- Job: a robot's turret carries this dog round with it. If the user bolts a buffered block beside the base, the dog meets it and shortens the turn.
- Datum: the turning axis and the flat underside of the turret's flange.
- The dog hangs under a ledge 22 mm thick that reaches out to radius 346. The ledge runs from 20° on one side of the dog's place to 29° on the other, where another dog begins.
- The user's block reaches in to radius 350. At least 30 mm of radial contact is wanted.
- Keep outside radius 300 (a reducer), inside radius 393 (a bracket) and within 28 mm below the flange (a slider passes there).
- Load: the drive's peak of 6,400 N m, from either side. The loaded arm brings another 2.9 kJ if it runs into the block at full reach and speed.
- Oil mist and dust. 500 a year.

At a mean contact radius of 366 mm, 6,400 N m is a push of 17.5 kN. A flat plate can take that, so I cut the dog by laser from 25 mm S235, tumble it and paint it. The thickness leaves 3 mm over the slider.

The body is a curved strip under the ledge. A nose at one end runs out to radius 385, which gives 35 mm of contact and 8 mm to the bracket. At its neck the nose is about 42 mm wide: 17.5 kN × 21 mm over a section modulus of 7,350 mm³ is 50 MPa.

In one direction of turning the strip must pass the user's block before the nose meets it. Its three outer corners therefore lie at radii 345, 349 and 345: the edge between them bulges to radius 346.8, which leaves 3 mm. A strip 3 mm wider would bulge to 349.8, and the play in the screw holes could use up the gap of under 0.2 mm.

Three M12 threads lie on radius 328, 11° apart, for M12 x 35 screws from above through the ledge, where counterbores 10 mm deep leave 12 mm under the heads. Push and twist together put about 11.5 kN on the worst screw if the joint slips, or 137 MPa on 84 mm². The hollow inner edge clears the reducer by about 4 mm.

A moving arm can push harder than the drive. Screws of class 8.8 shear at about 480 MPa, so I allow a push of 40 kN, which puts 26 kN or 313 MPa on the worst one. If the drive still pushes with its 17.5 kN, 22.5 kN is left to stop the arm, and 2.9 kJ takes 129 mm. The user's buffer must therefore give way at a steady 40 kN or less, over at least 130 mm at 40 kN. A softer one needs a longer way, as only its force beyond 17.5 kN stops the arm: 232 mm at 30 kN. The robot's manual must say so: a harder or shorter one can shear the dog off.

The model, in build123d:

```python
"""Waist dog. The turning axis is z, and +x points to the dog's place. z = 0 is the dog's underside; its top, at z = 25, lies against the flange."""

import math
from collections import namedtuple
from build123d import *

X, Y, Z, O = Vector(1, 0, 0), Vector(0, 1, 0), Vector(0, 0, 1), Vector(0, 0, 0)
CUT = Mode.SUBTRACT
PITCH = {3: 0.5, 4: 0.7, 5: 0.8, 6: 1, 8: 1.25, 10: 1.5, 12: 1.75, 16: 2, 20: 2.5}
CLEARANCE = {3: 3.4, 4: 4.5, 5: 5.5, 6: 6.6, 8: 9, 10: 11, 12: 13.5, 16: 17.5, 20: 24}
COUNTERBORE = {5: 10, 6: 11, 8: 15, 10: 18, 12: 20, 16: 26}
Holes = namedtuple("Holes", "spots out d depth kind through pitch", defaults=("drill", True, None))  # kind: drill, sink, tap or ream


class Bolts(namedtuple("Bolts", "spots out m length grip")):
    """A group of screws: the spots under their heads, the way the heads face, thread, length and what they clamp."""

    def clear(self, sunk=0):
        sinks = [Holes([p + self.out * sunk for p in self.spots], self.out, COUNTERBORE[self.m], sunk, "sink", False)] if sunk else []
        return [Holes([p + self.out * sunk for p in self.spots], self.out, CLEARANCE[self.m], self.grip + sunk), *sinks]

    def tapped(self, through=None):
        depth = through or math.ceil(self.length - self.grip + 2 * PITCH[self.m])
        return Holes([p - self.out * self.grip for p in self.spots], self.out, self.m, depth, "tap", bool(through))

    def on(self, frame):
        return self._replace(spots=[spot(frame, p) for p in self.spots], out=way(frame, self.out))


def spot(frame, *p):
    return (frame * Pos(*p)).position


def way(frame, *v):
    return spot(frame, *v) - frame.position


def polar(r, degrees):
    return r * math.cos(math.radians(degrees)), r * math.sin(math.radians(degrees))


def circle_of(at, axis, pcd, angles, first=0):
    """Spots on a bolt circle about X, Y or Z: a number of them evenly spaced, or at the angles listed."""
    u, v = (Y, Z) if abs(axis.X) else (X, Z) if abs(axis.Y) else (X, Y)
    angles = [first + 360 * k / angles for k in range(angles)] if isinstance(angles, int) else angles
    return [at + u * polar(pcd / 2, a)[0] + v * polar(pcd / 2, a)[1] for a in angles]


def corners(*points):
    """A polygon of (x, y, corner radius), anticlockwise, as the circles that its outline runs round."""
    circles = []
    for a, b, c in zip(points[-1:] + points[:-1], points, points[1:] + points[:1]):
        u, v = (Vector(*b[:2]) - Vector(*a[:2])).normalized(), (Vector(*c[:2]) - Vector(*b[:2])).normalized()
        turn = u.cross(v).Z
        centre = Vector(*b[:2]) + (v - u) * (b[2] / abs(turn))
        circles.append((centre.X, centre.Y, math.copysign(b[2], turn)))
    return circles


def outline(circles, inset=0):
    """Lines and arcs round circles (x, y, radius), anticlockwise; a negative radius is a hollow."""
    rings = [(Vector(x, y), r - inset) for x, y, r in circles]
    normals = []
    for (a, ra), (b, rb) in zip(rings, rings[1:] + rings[:1]):
        angle = math.atan2((b - a).Y, (b - a).X) - math.acos((ra - rb) / (b - a).length)
        normals.append(angle)
    edges = []
    for k, (c, r) in enumerate(rings):
        on = lambda angle, c=c, r=r: c + Vector(math.cos(angle), math.sin(angle)) * r
        sweep_ = (normals[k] - normals[k - 1]) % math.tau - (math.tau if r < 0 else 0)
        if abs(r * sweep_) > 1e-6:
            edges.append(Edge.make_three_point_arc(on(normals[k - 1]), on(normals[k - 1] + sweep_ / 2), on(normals[k])))
        edges.append(Edge.make_line(on(normals[k]), on(normals[k], *rings[(k + 1) % len(rings)])))
    return Wire(edges)


def spun(points, axis=Z, at=O):
    """A solid of revolution from its half section of (radius, height)."""
    section = Face(Wire.make_polygon([(r, 0, z) for r, z in points]))
    return Solid.revolve(Plane(at, z_dir=axis) * section, 360, Axis(at, axis))


def tap_drill(holes):
    """Diameter and depth of the hole under a thread."""
    pitch = holes.pitch or PITCH[holes.d]
    return {8: 6.8, 12: 10.2}.get(holes.d, holes.d - pitch), holes.depth + (0 if holes.through else math.ceil(2 * pitch))


def drill(*groups):
    for h in groups:
        end = -h.depth - h.through
        line = [(h.d / 2, 1), (h.d / 2, end)]
        if h.kind == "tap" and not h.through:
            core, deep = tap_drill(h)
            line += [(core / 2, end), (core / 2, -deep)]
        add([spun([(0, 1), *line, (0, line[-1][1])], h.out, p) for p in h.spots], mode=CUT)


def plate(circles, thickness, *holes, windows=()):
    with BuildPart() as piece:
        extrude(Face(outline(circles), [outline(w) for w in windows]), thickness, dir=Z)
        drill(*holes)
    return piece.part


DOG_T, DOG_PCD = 25, 656
# The strip's outer edge stays within radius 347, as it passes the user's block, which reaches in to 350
DOG = corners((*polar(305, -18), 2), (*polar(385, -18), 4), (*polar(385, -12), 4), (*polar(345, -11), 6), (*polar(349, 4), 150), (*polar(345, 17), 4), (*polar(305, 17), 2), (*polar(312, 0), 150))
DOG_BOLTS, STOP_DOG_BOLTS = [Bolts(circle_of(Z * (DOG_T + 12), Z, DOG_PCD, angles), Z, 12, 35, 12) for angles in ((-10, 1, 12), (-7, 15, 25, 35))]

result = plate(DOG, DOG_T, DOG_BOLTS.tapped(DOG_T))
```
